- Keeps a toothed belt from running off the outer end of its wheel on a stair-climbing robot.
- Number needed: 50 a year.
- Datum: the wheel's outer end, z outward.
- Wheel: acetal, bore 156 mm, tooth gaps from 93.75 to 97.35 mm radius. On an 84 mm radius it has M3 threads, 8.5 mm deep, at 22, 94, 166, 238 and 310 degrees, and plain holes for M5 screws at 49, 139, 229 and 319 degrees. The M5 screws hold wheel and flange to the part behind.
- Belt: its cleats run at 102 mm radius and touch the stairs.
- A separately turning arm lies outside: its hub, 128 mm across, from z = 1, and its plate from z = 7.
- Sideways push from the belt: up to 210 N when the robot turns on the spot.

The arm's plate leaves 7 mm, and nothing may rub on it. A flat ring 5 mm thick keeps a 2 mm gap, provided that no screw head stands out. All nine holes are therefore countersunk. The M5 heads need 3.1 mm of the thickness.

The outside radius is 98 mm. It covers the tooth gaps by 4.25 mm, which stops the belt, and stays 4 mm inside the cleats, so the stair never touches it. The bore is 134 mm and clears the arm's hub by 3 mm all round.

Acetal slides well against the belt's edge. The ring is laser cut from sheet, then drilled and countersunk. The belt pushes on one side of the ring and outside the screws' circle, so the nine screws don't share the load evenly. At worst one M3 screw holds it all, while the ring pries on the edge of the wheel's bore: 210 × (98 - 78) / (84 - 78) = 700 N. An M3 x 12 screw reaches 7 mm into the wheel. Counting half of the thread's cylinder as acetal, π × 3 × 7 / 2 = 33 mm², the shear is 21 MPa. Acetal bears about 60 MPa, so the screws hold.

The model, in CadQuery:

```python
"""Wheel flange."""

import math
import cadquery as cq

CLEAR = {3: 3.4, 4: 4.5, 5: 5.5, 6: 6.6, 8: 9}
SUNK_HEAD = 2.24  # ISO 10642: head over thread diameter
FLANGE_T = 5
FLANGE_R = 98
RING_SCREW_R, RING_SCREWS, FLANGE_SCREWS, RING_TURN = 84, 4, 5, 94
FLANGE_BORE = 134


def polar(r, angle):
    return r * math.cos(math.radians(angle)), r * math.sin(math.radians(angle))


def circle_of(r, count, start=0):
    return [polar(r, start + 360 * k / count) for k in range(count)]


RING_SCREW_AT, FLANGE_SCREW_AT = circle_of(RING_SCREW_R, RING_SCREWS, 45 + RING_TURN), circle_of(RING_SCREW_R, FLANGE_SCREWS, RING_TURN)

flange = cq.Workplane("XY").circle(FLANGE_R).circle(FLANGE_BORE / 2).extrude(FLANGE_T)
for size, spots in ((5, RING_SCREW_AT), (3, FLANGE_SCREW_AT)):
    flange = (
        flange.faces(">Z")
        .workplane(origin=(0, 0, FLANGE_T))
        .pushPoints(spots)
        .cskHole(CLEAR[size], SUNK_HEAD * size, 90)
    )

result = flange
```
